- Keeps hair, grit and damp out of the plain bearing above a floor robot's side brush.
- A smooth nylon journal, 6.9 mm across at this height, turns in it at 150 rpm.
- Below lies a fixed flat ring, 9.8 mm inside and about 14 outside.
- Above, the bearing's fixed neck, 11 mm across, ends 1.28 mm over that ring.
- The drive has only 0.024 N m to spare for brush and seal together.
- It is laid in by hand before the drive is screwed down, and has no other fastening.
- 200,000 a year.

The journal is slow, about 55 mm/s at its surface, and there is no pressure to hold back, only hair and dust. A rubber lip would seal better but would take torque that the brush needs. Felt rubs lightly and catches fibres.

It is cut from sheet on a steel-rule die, a plain ring with no right way up.

The sheet is 1.5 mm thick. The neck squeezes it to 1.28, or by 15%, which holds it still without a groove or glue. The bore is 7 mm, hardly more than the journal, so the felt closes the gap without gripping. The outside is 14 mm, so the ring covers the seat below it and is easy to lay in centrally.

CAD program (build123d, mm):

```python
"""Felt washer."""

import math
from functools import cache
from build123d import *

DRAFT = 0.6
JOURNAL_D = 7
FELT_T = 1.5


def discs(d, places=((0, 0),)):
    with BuildSketch() as sketch:
        with Locations(*places):
            Circle(d / 2)
    return sketch.sketch


def prism(profile, start, end, angle=DRAFT, on=Plane.XY):
    """The profile extruded along the plane's normal from start to end, narrowing by the draft angle."""
    way = math.copysign(1, end - start)
    with BuildPart() as body:
        extrude(Pos(0, 0, start) * profile, amount=abs(end - start), dir=(0, 0, way))
    solids = body.solids()
    if angle:
        neutral = Plane((0, 0, start), z_dir=(0, 0, way))
        solids = [s.draft([f for f in s.faces() if abs(f.normal_at().Z) < 0.5], neutral, angle) for s in solids]
    return Part([on.location * s for s in solids])


def pull(profile, start, end, angle=DRAFT, mode=Mode.ADD, on=Plane.XY):
    add(prism(profile, start, end, angle, on), mode=mode)


@cache
def make_felt_washer():
    with BuildPart() as washer:
        pull(discs(JOURNAL_D + 7) - discs(JOURNAL_D), 0, FELT_T, 0)
    return washer.part


result = make_felt_washer()
```
